This sun gear drives the last stage of a small planetary gearhead. The carrier of the stage before turns it. Distances run back from the output disc's rear face.

- Planets: three, surface-hardened, with 21 teeth, module 0.3, 20 degrees, centred 6.3 mm from the axis. They run from 0.1 to 3.1 mm.
- Driving carrier: 2 mm thick, front face at 3.2 mm, with a 5 mm centre bore. It must keep 0.1 mm off the planets.
- Next gears: begin at 5.3 mm.
- Centre pin: 2.01 mm across, fixed in the output disc, runs through the sun. It should guide the sun only roughly, so that the three planets share the load.
- Torque: the output's 700 mNm, divided by the stage's ratio of 4, is 175 mNm, in both directions.
- Speed: about 330 rpm.
- Greased for life, 0 to 60 °C, 2,000 a year.

Each of three planets takes 175/(3 × 3.15) = 18.5 N from this gear. With 473 as the factor for steel teeth, the contact stress on the 3 mm face is 473 × √(2 × 18.5/(3 × 6.3)) = 660 MPa. That calls for hard flanks, so the gear is 16MnCr5, turned, hobbed and case-hardened.

The centre distance fixes 21 teeth. They are 3.1 mm long, 0.1 mm more than the planets. Their end face is the shoulder against which the carrier is pressed, so this extra length sets the carrier's gap.

The hub is 5.02 mm across and presses into the carrier with up to 0.02 mm of interference. It transmits 175/2.5 = 70 N at its surface. It lies below the 5.55 mm tooth root, so the hob can run out over it.

The 2.15 mm bore leaves 0.07 mm all round the pin. Within that room, the sun can shift toward a lightly loaded planet until all three carry.

The part in build123d (millimetres):

```python
"""Output sun. z runs back from its toothed end, which lies 0.1 mm behind the output disc's rear face."""

from math import acos, cos, degrees, radians, sin, tan
from build123d import *

FINE_EDGE = 0.15
SUN_TIGHT = 0.02
MODULE = 0.3
PRESSURE = 20
BACKLASH = 0.02
TEETH = 21
CARRIER_T = 2
OUTPUT_FACE = 3
FLOAT = 0.1
SUN_HUB_D = 5
SUN_BORE = 2.15
GEAR_D = MODULE * (TEETH + 2)
LOW = (Align.CENTER, Align.CENTER, Align.MIN)
UP = (0, 0, 1)


def polar(r, angle):
    return r * cos(radians(angle)), r * sin(radians(angle))


def round_step(d, z0, z1, mode=Mode.ADD):
    """A turned diameter, or a bore, from z0 to z1."""
    with Locations((0, 0, z0)):
        Cylinder(d / 2, z1 - z0, align=LOW, mode=mode)


def rims(builder, *places):
    """The circular edges at each (diameter, z)."""
    return [e for e in builder.edges().filter_by(GeomType.CIRCLE) for d, z in places
            if abs(2 * e.radius - d) < 1e-3 and (e.arc_center - Vector(0, 0, z)).length < 1e-3]


def toothed(teeth, root_d, tip_d, thinned):
    """An involute outline with a tooth on +x."""
    pitch_r = MODULE * teeth / 2
    base_r, root_r, tip_r = pitch_r * cos(radians(PRESSURE)), root_d / 2, tip_d / 2

    def rolled(r):
        return degrees(tan(acos(base_r / r)) - acos(base_r / r))

    start = max(base_r, root_r)
    half = 90 / teeth - degrees(thinned / 2 / pitch_r) + rolled(pitch_r)
    flank = [(r, half - rolled(r)) for r in (start + (tip_r - start) * k / 4 for k in range(5))]
    foot, land = flank[0][1], flank[-1][1]
    with BuildLine() as tooth:
        for side in (-1, 1):
            Spline([polar(r, side * a) for r, a in flank])
            if start > root_r:
                Line(polar(root_r, side * foot), polar(start, side * foot))
        CenterArc((0, 0), tip_r, -land, 2 * land)
        CenterArc((0, 0), root_r, foot, 360 / teeth - 2 * foot)
    return Face(Wire([edge.rotate(Axis.Z, 360 * k / teeth) for k in range(teeth) for edge in tooth.edges()]))


GEAR = toothed(TEETH, MODULE * (TEETH - 2.5), GEAR_D, BACKLASH)
face = OUTPUT_FACE

end = face + FLOAT + CARRIER_T
with BuildPart() as p:
    extrude(GEAR, face + FLOAT, UP)
    round_step(SUN_HUB_D + SUN_TIGHT, face + FLOAT, end)
    chamfer(rims(p, (SUN_HUB_D + SUN_TIGHT, end)), FINE_EDGE)
    Hole(SUN_BORE / 2)

result = p.part
```
